Right and rear walls of an arc-lamp housing; the front half is a separate steel sheet, welded on. Datum: floor, centre plane; y from the front wall's outer face.

- Inside: lamp holder up to z = 292; side plates out to x = ±95.5, M4 screws at y = 188 and 253, z = 12. The housing is 288 mm deep.
- Right wall, outside: 80 mm fan at y = 148, z = 215, M4 screws on a 71.5 mm square. A 3 kg electrical box, 98 mm deep and open toward the wall, encloses the fan and the grommets; M4 screws at y = 58 and 178, z = 154.5 and 264.5. Cable grommets for 14 mm holes at (86, 185) and (48, 110).
- Rear wall: air passes, light must not. A baffle inside covers x = ±88, z = 240 to 302. Earth screw M4 at x = -60, z = 160.
- Airflow: 40 m³/h in all.
- 120 a year.

Two walls from one sheet need a single bend and save a welded corner, where light could leak. The sheet is 1.5 mm DC01, laser-cut, bent, welded and powder-coated; steel stands the lamp's warmth and welds to the front half.

The side plates set the width: 95.5 + 1.5 = 97 mm each side. A height of 307.5 mm leaves 15 mm over the lamp holder.

Twelve upright slots of 36 x 6 mm lie at z = 252 to 288 and within x = ±78, well behind the baffle. Together they open 2,500 mm². Even if all 40 m³/h used them, the air would move at 0.0111 / 0.0025 = 4.4 m/s.

The fan gets a 76 mm opening. The electrical box hangs on four screws; 30 N at 50 mm out, over 110 mm of screw spacing, pulls the upper pair with only 14 N.

CAD program (FreeCAD, mm):

```python
"""Lamphouse rear.

The front wall's outer face is at y = 42 here, so each y is 42 more than in the brief; x and z are the same.
"""

import FreeCAD as App
import Part
from FreeCAD import Vector
from math import sqrt

LEFT, BACK, FRONT, UP = Vector(-1, 0, 0), Vector(0, 1, 0), Vector(0, -1, 0), Vector(0, 0, 1)


def pm(half, middle=0):
    return middle - half, middle + half


def row(first, pitch, count):
    return [first + k * pitch for k in range(count)]


def grid(us, vs):
    return [(u, v) for u in us for v in vs]


def around(centres, pattern):
    return [(a + u, b + v) for a, b in centres for u, v in pattern]


def at_x(pattern, x):
    return [Vector(x, y, z) for y, z in pattern]


def at_y(pattern, y):
    return [Vector(x, y, z) for x, z in pattern]


CLEARANCE = {2: 2.4, 2.5: 2.9, 3: 3.4, 4: 4.5, 5: 5.5, 6: 6.6, 8: 9}
THIN = 1.5
OVERCUT = 1  # cutters stand proud of the sheet on both sides
LAMP_Y = 240
HOUSE_HALF, HOUSE_Y0, HOUSE_Y1, HOUSE_H = 97, 42, 330, 307.5
CHEEK_SIDE_HOLES = grid((-10, 55), [12])
HOUSE_VENTS, VENT_W = grid(row(-74.25, 13.5, 12), [270]), 6
HOUSE_EARTH = (-60, 160)
STARTER_Y = 160
STARTER_Z = 66.5
STARTER_CLEATS = (88, 198)
STARTER_SCREW_YS = (-60, 60)
STARTER_HOLES = grid(STARTER_SCREW_YS, STARTER_CLEATS)
FAN, FAN_HOLES = (190, 215), grid(pm(35.75), pm(35.75))
GROMMETS = [(128, 185), (90, 110)]


def line(a, b):
    return Part.LineSegment(a, b).toShape()


def arc(a, middle, b):
    return Part.Arc(a, middle, b).toShape()


def slots(centres, length, width, y, depth):
    """Cutters for upright slots through a wall that starts at y."""
    r, s = width / 2, (length - width) / 2
    cutters = []
    for x, z in centres:
        a, b = Vector(x + r, y - OVERCUT, z - s), Vector(x + r, y - OVERCUT, z + s)
        c, d = Vector(x - r, y - OVERCUT, z + s), Vector(x - r, y - OVERCUT, z - s)
        top, bottom = Vector(x, y - OVERCUT, z + s + r), Vector(x, y - OVERCUT, z - s - r)
        wire = Part.Wire([line(a, b), arc(b, top, c), line(c, d), arc(d, bottom, a)])
        cutters.append(Part.Face(wire).extrude(BACK * (depth + 2 * OVERCUT)))
    return cutters


def drill(d, depth, points, way):
    """Cutters for holes that start at the points and run along the way."""
    return [Part.makeCylinder(d / 2, depth + 2 * OVERCUT, p - way * OVERCUT, way) for p in points]


def make_lamphouse_rear():
    """The right wall and the back."""
    x, y0, y1 = HOUSE_HALF, HOUSE_Y0 + THIN, HOUSE_Y1

    # Bent sheet: the inside radius is one thickness
    inner, outer = THIN, 2 * THIN
    cx, cy = x - outer, y1 - outer
    k = 1 / sqrt(2)
    profile = Part.Wire([
        line(Vector(x, y0, 0), Vector(x, cy, 0)),
        arc(Vector(x, cy, 0), Vector(cx + outer * k, cy + outer * k, 0), Vector(cx, y1, 0)),
        line(Vector(cx, y1, 0), Vector(-x, y1, 0)),
        line(Vector(-x, y1, 0), Vector(-x, y1 - THIN, 0)),
        line(Vector(-x, y1 - THIN, 0), Vector(cx, y1 - THIN, 0)),
        arc(Vector(cx, y1 - THIN, 0), Vector(cx + inner * k, cy + inner * k, 0), Vector(x - THIN, cy, 0)),
        line(Vector(x - THIN, cy, 0), Vector(x - THIN, y0, 0)),
        line(Vector(x - THIN, y0, 0), Vector(x, y0, 0)),
    ])
    sheet = Part.Face(profile).extrude(UP * HOUSE_H)

    cutters = slots(HOUSE_VENTS, 36, VENT_W, HOUSE_Y1 - THIN, THIN)
    cutters += drill(CLEARANCE[4], THIN, at_y([HOUSE_EARTH], HOUSE_Y1), FRONT)
    cutters += drill(76, THIN, at_x([FAN], x), LEFT)
    cutters += drill(14, THIN, at_x(GROMMETS, x), LEFT)
    screws = around([(LAMP_Y, 0)], CHEEK_SIDE_HOLES) + around([FAN], FAN_HOLES) + around([(STARTER_Y, STARTER_Z)], STARTER_HOLES)
    cutters += drill(CLEARANCE[4], THIN, at_x(screws, x), LEFT)
    return sheet.cut(cutters)


result = make_lamphouse_rear()
Part.show(result)
```
